Two heavy capacitors lie side by side on a power supply's board, held only by their leads at one end. Finished equipment travels by truck, and the free ends must not shake the solder joints loose.

- Cans: 22 in diameter, 50 long, 28 g each. Their axes are 23 apart and 12 above the board.
- Along the cans, measured from the leads' holes, the bodies run from 3 to 53. The pressure vents are in the far end faces and must stay free.
- An insulating pad lies on the board under the cans, from 18 to 38.
- The cans run hot, are rated to 105 °C, and grow and shrink with load.
- It is applied after soldering, from above, to 100,000 boards a year.

The joint has to damp and hold without straining the cans as they warm. A room-curing silicone paste does both and needs no oven. It must be a neutral-curing grade, as the acetic kind gives off acid that attacks copper and solder joints. It must not slump, or it would run away under the cans before it sets.

I place one bead between the cans near their free ends, where it has the longest lever against shaking. It runs from 38.5 to 51.5 along them: just past the pad, so it bonds to the board itself, and 1.5 short of the end faces, so the vents stay clear.

The bead is 9 wide on the board and 17 high. The cans leave only 1 mm between them at axis height, and the bead carries on 5 above that waist, where it widens to 3.4. Each can is therefore bonded both below and above its widest point and cannot easily lift. One bead serves both cans and takes about 0.9 ml.

A paste that does not slump will not sink through the 1 mm waist, so the foot is laid first. A bent 3 mm nozzle comes down past the free ends, slides in along the board between the cans and fills until paste shows in the waist. The groove above is then filled from straight above.

The part in build123d (millimetres):

```python
"""Staking compound. Run in between the bulk capacitors, it holds them on the board.

The origin is on the board, midway between the cans and 45 from their leads' holes; y runs toward the free ends.
"""

from build123d import *

UP = (Align.CENTER, Align.CENTER, Align.MIN)
SIDES = (-1, 1)
CAN_D = 22
CAN_L = 50
CAN_SPREAD = 23
CAN_PAD_T = 1
CAN_AXIS_H = CAN_PAD_T + CAN_D / 2
STAKING = (9, 13, 17)

with BuildPart() as bead:
    Box(*STAKING, align=UP)
    with Locations([(s * CAN_SPREAD / 2, 0, CAN_AXIS_H) for s in SIDES]):
        Cylinder(CAN_D / 2, CAN_L, rotation=(90, 0, 0), mode=Mode.SUBTRACT)

result = bead.part
```
